A two-blade tail rotor, 600 mm across and turning at 4,275 rpm, must push 50 N to hold a helicopter straight. Each blade hangs on one bolt, 60 mm from the rotor's axis, through an 8 mm bush bonded into it; the grip's fork is 10.1 mm wide, its floor lies 14 mm inboard of the bolt, and two bonded 1 mm metal plates, reaching 36 mm outboard of the bolt, share that width with the blade. The grip turns the blade from −12° to +23° about a line through the bolt, in rain and dust, and 48 blades are needed a year.

At this speed a blade's own mass is its main load, so it should be light, solid and alike from piece to piece. I mill it from phenolic laminate sheet, which needs no mould.

The root is 8 mm thick: with two 1 mm plates it fills the fork and leaves 0.1 mm. It ends 11 mm inboard of the bolt, 3 mm short of the fork's floor. The tip lies 240 mm outboard.

The working part is a symmetrical aerofoil of 50 mm chord and about 7 mm thickness, with a 1.2 mm trailing edge that survives handling. The pitch line lies 14 mm behind the leading edge, close to quarter chord, which keeps the lift's twisting moment small. The blade's own mass twists it more: with about 16 kg mm² about the pitch line, it pulls toward flat pitch with 448² × 0.000016 × sin 23° × cos 23° = 1.2 N m at full pitch, which the pitch linkage must hold for each blade.

By estimate 83 g centred 175 mm out pulls 0.083 × 448² × 0.175 = 2.9 kN. Beside the bush about 120 mm² remain, so the laminate sees 24 MPa even without the plates.

The model, in build123d:

```python
"""Tail blade."""

import math
from build123d import *

X, Y, Z = Vector(1, 0, 0), Vector(0, 1, 0), Vector(0, 0, 1)
UP = (Align.CENTER, Align.CENTER, Align.MIN)
ROTOR_R = 1600
TAIL_R = 300
TAIL_GRIP = dict(d=28, seat=13, spacer=6, shim=2, washer=3.5, ramp=(40, 52), fork=46, bolt=60, end=68, flat=11, gap=10.1, bearing="688", thrust="AXK0821", screw=6,
                 thread=(23, 1, 6), flange=(27, 24, 2.5), lip=13.5, lock=(3, 6, 22.5), bore=22, floor=43.2)
TAIL_ROOT_T = 8
TAIL_BUSH = 8
TAIL_BLADE_ROWS = [(-11, 11, -11, 14, 1), (15, 13, -14, 14, 1), (61, 14, -36, 6.5, 0), (221, 14, -36, 6.5, 0), (TAIL_R - TAIL_GRIP["bolt"], 8, -36, 5, 0)]


def at(point, z=Z, x=None):
    """The place whose z and x axes point these ways."""
    z = Vector(z)
    return Location(Plane(Vector(point), x_dir=x or (X if abs(z.normalized().X) < 0.9 else Y), z_dir=z))


def holes(points, d, depth, along=-Z, lead=0.0):
    """Holes from these points; lead chamfers their mouths."""
    with Locations([at(point, along) for point in points]):
        Cylinder(d / 2, depth, align=UP, mode=Mode.SUBTRACT)
        if lead:
            Cone(d / 2 + lead, d / 2, lead, align=UP, mode=Mode.SUBTRACT)


def aerofoil(x, lead, trail, thick, root, tail):
    """A NACA four-digit section with a trailing edge tail thick, blended by root into an oval."""
    side = []
    for s in ((1 - math.cos(k * math.pi / 14)) / 2 for k in range(15)):
        naca = 5 * (0.2969 * s ** 0.5 - 0.126 * s - 0.3516 * s ** 2 + 0.2843 * s ** 3 - 0.1036 * s ** 4)
        side.append((lead + (trail - lead) * s, thick * ((1 - root) * naca + root * math.sqrt(s * (1 - 0.96 * s))) + s * tail / 2))
    points = [Vector(x, y, z) for y, z in side[::-1]] + [Vector(x, y, -z) for y, z in side[1:]]
    return Wire([Edge.make_spline(points, parameters=list(range(len(points)))), Edge.make_line(points[-1], points[0])])


def blade(rows, thick, tail, hole):
    add(Solid.make_loft([aerofoil(*row, tail) for row in rows], ruled=True))
    Box(4 * ROTOR_R, 400, thick, mode=Mode.INTERSECT)
    holes([(0, 0, thick / 2)], hole, thick)


with BuildPart() as part:
    blade(TAIL_BLADE_ROWS, TAIL_ROOT_T, 1.2, TAIL_BUSH)

result = part.part
```
